Design the base plate of a coupling housing that stands on a robot's deck. Datum is its centre, x right, y rearward. The 2 mm walls measure 586 × 788 mm outside, with corners of 20 mm outer radius and a V 88 mm wide and 140 mm deep in the middle of the front. Two upright 5 mm plates with inner faces at x = ±30, from y = −100 to 262, bring in 2 kN of towing force 137 mm above the deck; each has two tabs below, 30 mm long, centred at y = −70 and 200. The deck offers M10 threads at (±250, ±250), (±60, −60) and (±60, 110), 8 mm dowels at (±250, −100), and a plug at (110, 120) with a 30 mm head. Its own screws at (±175, ±213), (±175, ±287) and (±175, ±312) must stay reachable. A lifting pin and lever need x ±25, y ±20 clear. A controller stands on four M3 screws at (125 ± 46, −60 ± 35). 150 a year.

Everything here is an outline or a hole, so the floor is one laser-cut plate of 4 mm mild steel, welded inside the walls with 0.2 mm of gap.

The towing force tips the housing with 2,000 × 137 = 274 Nm. The near bolts are 170 mm apart lengthwise, so each of a pair holds about 800 N. From the washer's edge to the upright plate is 15 mm; a 40 mm strip of floor then sees 800 × 15 / 107 = 112 MPa, which S235 bears.

Slots 30.3 × 5.3 mm take tabs of the upright plates and place them for welding. One dowel gets a round 8.2 mm hole and the other an 11 mm slot, so their spacing needn't be exact. Four large windows open the way to the deck's screws, a 44 mm hole clears the plug, and a 54 × 44 mm window clears pin and lever. A 10 mm hole rounds off the V's tip.

The model, in CadQuery:

```python
"""Module floor."""

from math import sqrt
import cadquery as cq

SIDES = (-1, 1)
QUARTERS = [(-1, -1), (1, -1), (-1, 1), (1, 1)]
CLEAR = {3: 3.4, 4: 4.5, 5: 5.5, 6: 6.6, 8: 9, 10: 11}  # clearance holes
DECK_BOLTS = [(a * x, y) for a in SIDES for x, y in ((250, -250), (60, -60), (60, 110), (250, 250))]
DECK_DOWELS, DECK_PLUG = [(-250, -100), (250, -100)], (110, 120)
TAB = 30
TAB_PLAY = 0.15
MODULE_X = 293
MODULE_Y = 394
MODULE_R = 20
MODULE_T = 2
MODULE_FLOOR = 4
FUNNEL_W, FUNNEL_DEPTH = 88, 140
RIB_X = 30
RIB_T = 5
RIB_TABS = (-70, 200)
MODULE_BOX = (125, -60)
MODULE_BOX_SCREWS = [(a * 46, b * 35) for a, b in QUARTERS]


def window(x, y, r):
    """A cutter for a rounded opening, between the given spans."""
    return (
        cq.Workplane("XY")
        .center(sum(x) / 2, sum(y) / 2)
        .rect(abs(x[1] - x[0]), abs(y[1] - y[0]))
        .extrude(MODULE_FLOOR)
        .edges("|Z")
        .fillet(r)
    )


def shifted(places, x, y):
    return [(x + u, y + v) for u, v in places]


APEX_Y = FUNNEL_DEPTH - MODULE_Y
RELIEF = (0, APEX_Y + 9)  # a hole that rounds off the tip of the V


def module_plate(inset):
    slope = FUNNEL_W / 2 / FUNNEL_DEPTH
    x, y, apex = MODULE_X - inset, MODULE_Y - inset, APEX_Y + inset * sqrt(1 + slope**2) / slope
    mouth = cq.selectors.BoxSelector((-FUNNEL_W, -y - 1, -1), (FUNNEL_W, -y + 1, MODULE_FLOOR + 1))
    return (
        cq.Workplane("XY")
        .polyline([(0, apex), ((apex + y) * slope, -y), (x, -y), (x, y), (-x, y), (-x, -y), (-(apex + y) * slope, -y)])
        .close()
        .extrude(MODULE_FLOOR)
        .edges("|Z and (<X or >X)")
        .fillet(MODULE_R - inset)
        .edges("|Z")
        .edges(mouth)
        .fillet(2 * MODULE_T)
    )


floor = (
    module_plate(MODULE_T + 0.2)
    .faces(">Z")
    .workplane(origin=(0, 0, MODULE_FLOOR))
    .pushPoints(DECK_BOLTS)
    .hole(CLEAR[10])
    .pushPoints(DECK_DOWELS[:1])
    .hole(8.2)
    .pushPoints(DECK_DOWELS[1:])
    .slot2D(11, 8.2)
    .cutBlind(-MODULE_FLOOR)
    .pushPoints([RELIEF])
    .hole(10)
    .pushPoints([DECK_PLUG])
    .hole(44)
    .pushPoints(shifted(MODULE_BOX_SCREWS, *MODULE_BOX))
    .hole(3)
    .pushPoints([(side * (RIB_X + RIB_T / 2), y) for side in SIDES for y in RIB_TABS])
    .rect(RIB_T + 2 * TAB_PLAY, TAB + 2 * TAB_PLAY)
    .cutBlind(-MODULE_FLOOR)
)

floor = floor.cut(window((-27, 27), (-22, 22), 5))  # room for pin and crank
for side in SIDES:
    floor = floor.cut(window((side * 80, side * 215), (-326, -120), 20))  # the deck's screws are reached through these four
    floor = floor.cut(window((side * 80, side * 215), (170, 326), 20))
floor = floor.cut(window((-215, -80), (40, 140), 20))

result = floor
```
